We need the plate that closes the bottom of a breaker truck's welded steel case. Take x from the centre line, y back from the truck's front face, z up from the station floor.

The side walls' inner faces are at x ±386. The case runs from y 25 to 495. Its rear wall, whose back is at y 490, and four ribs stand on the plate, whose top is at z 60. An earth bar 40 mm high runs below, along the centre.

- Earth jaws, underneath: M8 at x ±32, y 415 and 465.
- Mechanism, about 65 kg, standing on top: M6 from below at x ±115, y 90.
- Motor: eight M6 screws with 10 mm heads must drop out downward, at x ±28, y 195 and 265, and x ±115, y 190 and 270.
- Wiring panel: M6 at x -350 and -250, y 62.
- Cable tie mounts: M5 at x -175, y 108, 208 and 308.

Indoor use; 300 a year.

The plate has to tie the walls together, carry the mechanism and let the motor's screws out from below. At 300 a year, laser cutting needs no press tool. Mild steel S235 welds readily to the rest of the case and is powder coated with it.

The jaws earth the truck through this plate, and powder insulates: coated all over, it would leave only the screws' threads to carry a fault current. Before coating, the underside is therefore masked where the jaws sit, from x 14 to 46 on either side and y 398 to 482, and so are the threads of their nuts. The mask reaches 2 mm past the jaws' ends and outer edges, so the coat can't hold them off the steel. Bare steel rusts, so the seats are wiped with contact grease before the jaws are bolted on.

It is a flat sheet, 772 x 465 x 4 mm. Walls and ribs are welded to it and stiffen it, so it has no folds. Its underside is at 56 mm, 16 mm above the earth bar.

Eight holes of 16 mm pass the motor screws' 10 mm heads with 3 mm all round, so the screws can be undone without opening the case.

In 4 mm of plate an M8 thread would get only three turns. The jaws' holes are therefore 9 mm clearance holes, with nuts welded behind, and the panel's are 6.6 mm for the same reason. The tie mounts carry only cables, so their M5 holes are tapped straight into the plate, with five turns.

The part in CadQuery (millimetres):

```python
"""Floor. z = 0 is its underside, 56 above the station floor; x and y are the brief's."""

import cadquery as cq


def grid(du, dv, centre=(0, 0)):
    return [(centre[0] + i * du / 2, centre[1] + j * dv / 2) for i in (-1, 1) for j in (-1, 1)]


SIDES = (-1, 1)  # left, right
CLEAR = {3: 3.4, 4: 4.5, 5: 5.5, 6: 6.6, 8: 9, 10: 11, 12: 13.5, 14: 16, 16: 17.5}
CASE_X, WALL_T = 390, 4
INNER_X = CASE_X - WALL_T
CASE_FRONT, CASE_REAR = 25, 495
FLOOR_T = 4
REAR_T = 2
DECK_T = 5
REAR_Y = CASE_REAR - DECK_T - REAR_T
EARTH_Y = 440
EARTH_SCREWS = grid(64, 50, (0, EARTH_Y))  # x, y; round them the underside is masked from the powder coat, for the earth jaws
CHEEK_X = 110
CHEEK_T = 10
WORM_Z = 102
PINION_AT = (230, WORM_Z + 40)
FOOT_Y = 90
BASE_SCREW_Y = (190, 270)
GEARBOX_FEET = grid(56, 70)
MOTOR_SCREWS = [(x, PINION_AT[0] + v) for x, v in GEARBOX_FEET]  # x, y
BASE_SCREWS = [(s * (CHEEK_X + CHEEK_T / 2), y) for s in SIDES for y in BASE_SCREW_Y]  # x, y
KEY_HOLE_D = 16
PANEL_X = -300
PANEL_Y = 90
PANEL_SCREWS = [(PANEL_X + s * 50, PANEL_Y - 28) for s in SIDES]  # x, y
MOUNT_REACH = 12
MOUNTS = [(-175, y) for y in (320, 220, 120)]  # x, y


result = (
    cq.Workplane("XY", origin=(0, CASE_FRONT, 0))
    .box(2 * INNER_X, REAR_Y + REAR_T - CASE_FRONT, FLOOR_T, centered=(True, False, False))
    .faces(">Z")
    .workplane(origin=(0, 0, FLOOR_T))
    .pushPoints([(s * (CHEEK_X + CHEEK_T / 2), FOOT_Y) for s in SIDES])
    .hole(CLEAR[6])
    .pushPoints(MOTOR_SCREWS + BASE_SCREWS)
    .hole(KEY_HOLE_D)
    .pushPoints(EARTH_SCREWS)
    .hole(CLEAR[8])
    .pushPoints(PANEL_SCREWS)
    .hole(CLEAR[6])
    .pushPoints([(x, y - MOUNT_REACH) for x, y in MOUNTS])
    .hole(5)
)
```
